- Post that carries the needle-sharp point on which a compass dial turns.
- Datum: upper face of the capsule's floor, on the dial's axis.
- Floor: copper, 0.6 mm thick, with a 2.1 mm hole. Below it, a rubber pocket of 1.7 mm radius leaves 1.8 mm of height.
- Point: bought carbide pin, 1 mm in diameter and 7 mm long. Its tip must stand at z = 7.4, without adjustment.
- A lifting leaf surrounds the post: a 3.2 mm eye at z = 2.6 that rises. Below the eye, 4 mm of radius is free.
- The dial's hub hangs over the point down to z = 3.7, with a 2.97 mm bore, and rocks by 11°.
- Load: a dial of 2.9 g, and knocks.
- Non-magnetic; 100,000 a year.

The tip's height and upright stand depend on a few faces, so I turn and drill them in one chucking on an automatic lathe. C260 brass is non-magnetic and ductile enough to be staked.

The socket is 1.05 mm wide and ends at z = 0.4. The carbide pin stands on its bottom, which puts the tip at 0.4 + 7 = 7.4 mm with nothing to set. The socket has 0.05 mm of play, so the pin is glued in, over 2.5 mm of its length.

A collar, 4 mm across and 1 mm high, squares the post on the thin floor. A 2 mm tail goes through the hole and is staked underneath to 3 mm; it stands 0.5 mm proud, well inside the rubber pocket.

The stem is 2.2 mm thick, which leaves 0.5 mm all round to the leaf's eye. It stops at z = 2.9, 0.8 mm below the hub, so that the dial can rock.

The model, in OpenSCAD:

```openscad
// Pivot.

$fn = 96;

CUP_T = 0.6;
PIVOT_H = 7.4;
POINT_L = 7;
POINT_HOLE = 1.05;
STEM_D = 2.2;
STEM_H = 2.9;
PIVOT_COLLAR = 4;
PIVOT_TAIL = 2;
SOCKET_DEPTH = STEM_H + POINT_L - PIVOT_H;
PIVOT_SHAPE = [
    [STEM_D / 2, STEM_H],
    [STEM_D / 2, 1],
    [PIVOT_COLLAR / 2, 1],
    [PIVOT_COLLAR / 2, 0]
];
PIVOT_PROFILE = concat(
    [
        [0, STEM_H - SOCKET_DEPTH - 0.3],
        [POINT_HOLE / 2, STEM_H - SOCKET_DEPTH],
        [POINT_HOLE / 2, STEM_H]
    ],
    PIVOT_SHAPE,
    [[PIVOT_TAIL / 2, 0]]
);
profile = concat(
    PIVOT_PROFILE,
    [
        [PIVOT_TAIL / 2, -CUP_T],
        [1.5, -CUP_T],
        [1.3, -CUP_T - 0.5],
        [0, -CUP_T - 0.5]
    ]
);

module pivot() {
    rotate_extrude()
        polygon(profile);
}

pivot();
```
